Inside a soft toy, a loudspeaker plays through this part, the front of its round case. It also holds the speaker.

Measured from the plane where it meets the rear part, forward positive:
- The rear part is 42 mm across, with a lip 39.9 mm outside, 38 mm inside and 1.2 mm high. Behind the plane, 7 mm are free for the speaker.
- Speaker: 36 mm across, 5.5 mm deep overall, rim 2 mm thick. The outer 1.5 mm of its front face is flat and may be supported; the cone inside that must stay clear.
- A 2 mm twin lead leaves in the plane at the top, where the rear part has half of a 1.7 mm hole.
- The case is held in a foam slot that reaches about 6 mm in front of the plane; the foam there can give 1 mm more. The foam is open before the speaker over a width of 30 mm.
- Foam and fibre must not reach the cone.
- The speaker is glued to this part, and this part to the rear part.
- Yearly quantity: 20,000.

The speaker is held by its rim alone, which is glued to a ring inside the face. The ring ends 2.8 mm forward of the parting plane, and its opening is 34.3 mm there, so it touches only the flat edge of the rim as long as the speaker sits near the middle. The wall alone doesn't keep it there: it is 37.9 mm across, so the speaker could shift by 0.95 mm, and the ring would then lie almost 0.3 mm over the cone. Three evenly spaced ribs between ring and rebate, one of them opposite the lead, therefore close in to a circle of 36.3 mm. The speaker can shift by only 0.3 mm, toward the gap between two ribs. The ring then stays almost 0.4 mm clear of the cone, and still overlaps the rim by 0.5 mm where it overlaps least. An opening 1 mm smaller would put it 0.1 mm over the cone, even with the ribs. The magnet reaches 2.7 mm behind the plane, well within the room there.

The part is 6 mm deep with a 2 mm face, which leaves 1.2 mm between rim and grille. Nineteen holes of 2.6 mm let the sound out: one in the middle, six at a radius of 6 mm and twelve at 12 mm. The field is 26.6 mm across, so the 30 mm opening in the foam uncovers every hole, and the solid face around it keeps the foam away from the cone.

A rebate 40.1 mm across and 1.4 mm deep takes the rear part's lip. Half of a 1.7 mm hole at the top pinches the lead. The part is injection moulded in ABS; holes, ring, ribs and rebate all lie along the direction of draw.

The part in FreeCAD (millimetres):

```python
"""Speaker front."""

import math
import FreeCAD as App
import Part
from FreeCAD import Vector

WALL = 2.0
DRAFT = 1.0
LIP_HIGH = 1.2
LIP_PLAY = 0.1
TWIN_D = 2
CABLE_PINCH = 0.3

CASE_CORNER = 21
CASE_EDGE = 3.5
CASE_LID = 6
SPEAKER_D = 36
SPEAKER_SEAT = 2.8
SPEAKER_PLAY = 0.3  # across, between the speaker's rim and the ribs that centre it
RIB = 1.4
GRILLE_D = 2.6
GRILLE_RINGS = ((0, 1), (6, 6), (12, 12))

Z_AXIS = Vector(0, 0, 1)


def blade(x, y, length, width, root, tip, draft=0.5):
    """A rib, length by width at its tip and wider toward its root."""
    grow = 2 * abs(tip - root) * math.tan(math.radians(draft))
    wires = []
    for z, more in ((root, grow), (tip, 0)):
        a, b = (length + more) / 2, (width + more) / 2
        wires.append(Part.makePolygon([
            Vector(x - a, y - b, z),
            Vector(x + a, y - b, z),
            Vector(x + a, y + b, z),
            Vector(x - a, y + b, z),
            Vector(x - a, y - b, z),
        ]))
    return Part.makeLoft(wires, True, True)


def tub(inset=0.0):
    """The outside of the half case, or what lies so far inside it."""
    corner, high = CASE_CORNER - inset, CASE_LID - inset
    solid = Part.makeCone(corner, corner - high * math.tan(math.radians(DRAFT)), high)
    rim = [e for e in solid.Edges if e.CenterOfMass.z > high - 0.01]
    return solid.makeFillet(CASE_EDGE - inset, rim)


def case_lid():
    # the step of the lip is too low to need draft
    rebate = Part.makeCylinder(CASE_CORNER - (WALL - LIP_PLAY) / 2, LIP_HIGH + 0.2)
    return tub().cut(tub(WALL)).cut(rebate)


# the ring on which the speaker sits
ring = Part.makeCylinder((SPEAKER_D + 3) / 2, CASE_LID - 1 - SPEAKER_SEAT, Vector(0, 0, SPEAKER_SEAT))
ring = ring.common(tub(WALL / 2))
bore_r, bore_high = (SPEAKER_D - 2) / 2, CASE_LID - SPEAKER_SEAT
ring = ring.cut(Part.makeCone(bore_r + bore_high * math.tan(math.radians(3)), bore_r, bore_high,
                              Vector(0, 0, SPEAKER_SEAT)))

# ribs from the ring down to the rebate; the first stands opposite the lead
rib = blade((SPEAKER_D + SPEAKER_PLAY + RIB) / 2, 0, RIB, RIB, SPEAKER_SEAT + 0.5, LIP_HIGH + 0.2)
ribs = [rib.rotated(Vector(0, 0, 0), Z_AXIS, angle) for angle in (-90, 30, 150)]

front = case_lid().fuse(ring).removeSplitter()
front = front.fuse(ribs).removeSplitter()

# half of the pinch for a cable in the wall
cuts = [Part.makeCylinder((TWIN_D - CABLE_PINCH) / 2, 6, Vector(0, CASE_CORNER - 3, 0), Vector(0, 1, 0))]
for radius, count in GRILLE_RINGS:
    for i in range(count):
        angle = 2 * math.pi * i / count
        cuts.append(Part.makeCylinder(GRILLE_D / 2, 3 * CASE_LID,
                                      Vector(radius * math.cos(angle), radius * math.sin(angle), -1.5 * CASE_LID)))

result = front.cut(cuts).removeSplitter()
Part.show(result)
```
